A handling arm in a meat room stands on a pedestal, and this piece spreads the pedestal's load onto the concrete floor.

- Datum: the centre, at floor level.
- Four M20 floor anchors at x and y = ±335 mm.
- A square tube, 400 mm outside with a 6 mm wall, stands centred on top.
- Two upright ribs on each side of the tube, 9.5 mm thick and 140 mm either side of the centre line, reach out to 360 mm from the centre.
- The arm tips the pedestal with up to 11,000 N m in any direction and twists it with 4,000 N m.
- Floor space: 850 × 850 mm.
- Hosed daily with detergent; water reaches every side.
- 300 a year.

Tipping sets the thickness. The lever from the rear anchors to the front edge is 335 + 380 = 715 mm, so each of two anchors pulls 11,000 / 0.715 / 2 = 7.7 kN. This bends the corner about the nearest rib, 190 mm away, over the 180 mm between tube and edge. At 19.05 mm that gives 134 MPa; a 10 mm plate would see about 490 MPa and yield.

The plate is stainless 304, which welds to tube and ribs and needs no paint. It is plasma-cut to 760 mm square, which leaves 45 mm from anchor to edge and 20 mm beyond the ribs for their end welds. Corners have a 20 mm radius, and cut edges a 0.4 mm chamfer.

The anchor holes are drilled at 22 mm, which gives the M20 anchors 2 mm of play. A 300 mm opening inside the tube takes out 10.6 kg.

The model, in FreeCAD:

```python
"""Floor plate."""

import FreeCAD as App
import Part
from FreeCAD import Vector

EDGE_BREAK = 0.4  # chamfer on the open cut edges of pieces that are too large to tumble


def grid(us, vs):
    return [(u, v) for u in us for v in vs]


PEDESTAL_PLATE = 19.05
PEDESTAL_FOOT = 760
FLOOR_PLATE_R = 20
FOOT_HOLE = 300
ANCHORS = grid((-335, 335), (-335, 335))
ANCHOR_D = 22

low = 0
high = PEDESTAL_PLATE

plate = Part.makeBox(PEDESTAL_FOOT, PEDESTAL_FOOT, high - low, Vector(-PEDESTAL_FOOT / 2, -PEDESTAL_FOOT / 2, low))
corners = [e for e in plate.Edges if abs(e.CenterOfMass.z - (low + high) / 2) < 0.01]
plate = plate.makeFillet(FLOOR_PLATE_R, corners)
plate = plate.cut(Part.makeCylinder(FOOT_HOLE / 2, high - low + 2, Vector(0, 0, low - 1)))

# Both rims of the outline and of the foot hole
rims = [e for e in plate.Edges if abs(e.CenterOfMass.z - low) < 0.01 or abs(e.CenterOfMass.z - high) < 0.01]
plate = plate.makeChamfer(EDGE_BREAK, rims)

ANCHOR_HOLES = [Part.makeCylinder(ANCHOR_D / 2, high - low + 2, Vector(x, y, low - 1)) for x, y in ANCHORS]
plate = plate.cut(ANCHOR_HOLES)

result = plate
Part.show(result)
```
